The lid closes one side of a toy robot's foot drive. Positions are (ahead, up) from the wheel axle; depths run from the seam with the case.

- Axle: 3 mm journal, 120 rpm, 1 N. The wheel starts 9.6 mm deep.
- Gear pins, 2 mm steel, end 8 mm deep at (6.8, 8.1), (13.6, 16.2) and (20.3, 24.2). The gears there reach 0.3, 3 and 4 mm deep. The largest is 15.7 mm across.
- Motor: upright, 20.1 × 15.1 × 25 mm, axis 20.3 ahead, shaft end down, front face 38.0 up, nose 6.1 mm across. Its leads leave at the top.
- The case has 2.6 mm screw holes with spigots 5.4 mm across at (23.7, 7.7) and (5.4, 44.0).
- The boot has 4 mm sockets at (20.3, 24.2) and (20.3, 57.0), 9.3 mm deep.
- Greased, indoors, dropped from 850 mm. 200,000 a year.

One piece has to place the axle, three pins and the motor, so I mould all their seats together in ABS and centre distances come from one tool.

The inside is 7.7 mm deep, which leaves 0.15 mm beside the motor's flat, and the face is 1.5 mm thick. At 9.2 mm overall it clears the wheel by 0.4 mm. The motor lies in a fitted pocket with a half bore for its nose and an opening for its leads.

Three posts of different heights hold the pins and stop 0.15 mm short of each gear, so no washers are needed. The axle runs directly in a 3.1 mm bore with grease, enough for 1 N at 120 rpm.

The screws pass through 2.9 mm holes in sockets that fit the case's spigots and align the halves. Two outside pegs, 4 mm across and 3 mm long, drop into the boot's sockets and locate the whole drive.

CAD program (CadQuery, mm):

```python
"""Gearbox lid. The wheel axle stands at (25, 14); x runs backward, y up, and depths run from the seam at z = 0 toward -z."""

import math
import cadquery as cq


def polar(centre, radius, angle):
    return (centre[0] + radius * math.cos(math.radians(angle)), centre[1] + radius * math.sin(math.radians(angle)))


FAR = 50  # past every wall
SHANK_HOLE = 2.9
PIN_DRAFT = math.tan(math.radians(0.6))
BOSS = 5.4
WELL_BOSS = 8.2
SPIGOT = 1.2
SEAT = 3
MODULE = 0.5
PINION_TEETH = 12
WHEEL_TEETH = 30
GEAR_PITCH, TRAIN_ANGLE = MODULE * (PINION_TEETH + WHEEL_TEETH) / 2 + 0.05, 130
TYRE = 28
AXLE = (25, TYRE / 2)
AXLE_JOURNAL = 3
THIRD, SECOND, CROWN = [polar(AXLE, k * GEAR_PITCH, TRAIN_ANGLE) for k in (1, 2, 3)]
GEAR_STEP = 2.7
GEAR_PIN = 2
GEAR_PIN_LENGTH = 16
CROWN_BACK, SECOND_V = -4, -1
MOTOR_D = 20.1
MOTOR_LENGTH = 25
MOTOR_SHAFT = 9
MOTOR_NOSE = 6.1
MOTOR = (CROWN[0], CROWN[1] + 4.8 + MOTOR_SHAFT)
CASE_IN, CASE_OUT, CASE_WALL = 7.7, 9.2, 1.4
CASE_SCREWS = [polar(SECOND, 13.2, TRAIN_ANGLE + 90), (MOTOR[0] + 14.9, MOTOR[1] + 6)]
CASE_PEGS, CASE_PEG = [CROWN, (MOTOR[0], MOTOR[1] + 19)], 4


def prism(workplane, length, width, depth, lean, r=0):
    """A rectangle drawn down from the seam; its sides lean in by so many degrees, and its corners keep the radius r."""
    draft = depth * math.tan(math.radians(lean))
    first, last = [cq.Sketch().rect(length - 2 * d, width - 2 * d) for d in (0, draft)]
    if r:
        first, last = [s.vertices().fillet(r) for s in (first, last)]
    return workplane.placeSketch(first, last.moved(cq.Location(cq.Vector(0, 0, -depth)))).loft(ruled=True)


def train_prism(radius, depth, r):
    """A prism around the gear train, from the axle to the crown wheel."""
    middle = polar(AXLE, 1.5 * GEAR_PITCH, TRAIN_ANGLE)
    plane = cq.Plane(origin=(*middle, 0), xDir=(*polar((0, 0), 1, TRAIN_ANGLE), 0), normal=(0, 0, 1))
    return prism(cq.Workplane(plane), 3 * GEAR_PITCH + 2 * radius, 2 * radius, depth, 1, r)


def motor_prism(half_width, h0, h1, depth, lean, r=0):
    """A prism astride the motor's axis, from h0 to h1 in y."""
    return prism(cq.Workplane("XY", origin=(MOTOR[0], (h0 + h1) / 2, 0)), 2 * half_width, h1 - h0, depth, lean, r)


def turned(points, at):
    """A profile of (radius, depth) turned about an upright axis."""
    return (
        cq.Workplane("XZ", origin=(*at, 0))
        .polyline([(radius, -depth) for radius, depth in points])
        .close()
        .revolve(360, (0, 0, 0), (0, 1, 0))
    )


def socket(at, start):
    """A post from the wall to start, with a drafted seat for a gear pin."""
    bottom = GEAR_PIN_LENGTH / 2 + 0.15
    d, lead, foot = 4.2, 0.15, GEAR_PIN / 2 + 0.02
    mouth = foot + PIN_DRAFT * (bottom - start)
    return turned([(mouth + lead, start), (d / 2, start), (d / 2 + 0.6, FAR), (0, FAR), (0, bottom), (foot, bottom), (mouth, start + 2 * lead)], at)


room, motor, bearing = MODULE * WHEEL_TEETH / 2 + 1.1, MOTOR_D / 2 + 0.1, AXLE_JOURNAL / 2 + 0.05
front, end = MOTOR[1], MOTOR[1] + MOTOR_LENGTH
gears = {CROWN: CROWN_BACK, SECOND: SECOND_V - 2, THIRD: SECOND_V + GEAR_STEP - 2}

# outer body
skin = train_prism(room + CASE_WALL, CASE_OUT, room + 0.8).union(
    motor_prism(motor + CASE_WALL, CROWN[1] + 1, end + CASE_WALL + 0.2, CASE_OUT, 1, 2)
)
for at in CASE_SCREWS:
    skin = skin.union(turned([(0, 0), (WELL_BOSS / 2, 0), (WELL_BOSS / 2 - SEAT * math.tan(math.radians(1)), SEAT), (0, SEAT)], at))
for at in CASE_PEGS:
    skin = skin.union(
        turned([(0.9, CASE_OUT), (CASE_PEG / 2, CASE_OUT), (CASE_PEG / 2, CASE_OUT + 2.6), (CASE_PEG / 2 - 0.3, CASE_OUT + 3), (0.95, CASE_OUT + 3)], at)
    )

# rooms for the gears and the motor, around the posts for the gear pins
core = (
    train_prism(room, CASE_IN, room - 0.6)
    .union(motor_prism(motor, CROWN[1] + 2.4, front - CASE_WALL, CASE_IN, 1, 0.8))
    .union(motor_prism(motor, front - 0.12, end + 0.2, CASE_IN, 0.7, 0.4))
    .union(cq.Workplane("ZX", origin=(MOTOR[0], front - 2, 0)).circle((MOTOR_NOSE + 0.1) / 2).extrude(2))
    .union(motor_prism(8.2, end - 1, end + 3, 3.4, 3))
)
for at, back in gears.items():
    core = core.cut(socket(at, 0.15 - back))

lid = skin.cut(core)

# ends of the pin seats, in the wall
lid = (
    lid.copyWorkplane(cq.Workplane("XY", origin=(0, 0, -CASE_IN)))
    .pushPoints(list(gears))
    .hole(GEAR_PIN + 0.04, GEAR_PIN_LENGTH / 2 + 0.15 - CASE_IN)
)

# greased; the axle turns at 120 rpm under 1 N a side
lid = lid.cut(turned([(0, CASE_IN - 0.3), (bearing + 0.5, CASE_IN - 0.3), (bearing, CASE_IN + 0.3), (bearing, FAR), (0, FAR)], AXLE))

# screw holes, with wells for the spigots
result = (
    lid.copyWorkplane(cq.Workplane("XY"))
    .pushPoints(CASE_SCREWS)
    .cboreHole(SHANK_HOLE, BOSS + 0.2, SPIGOT)
)
```
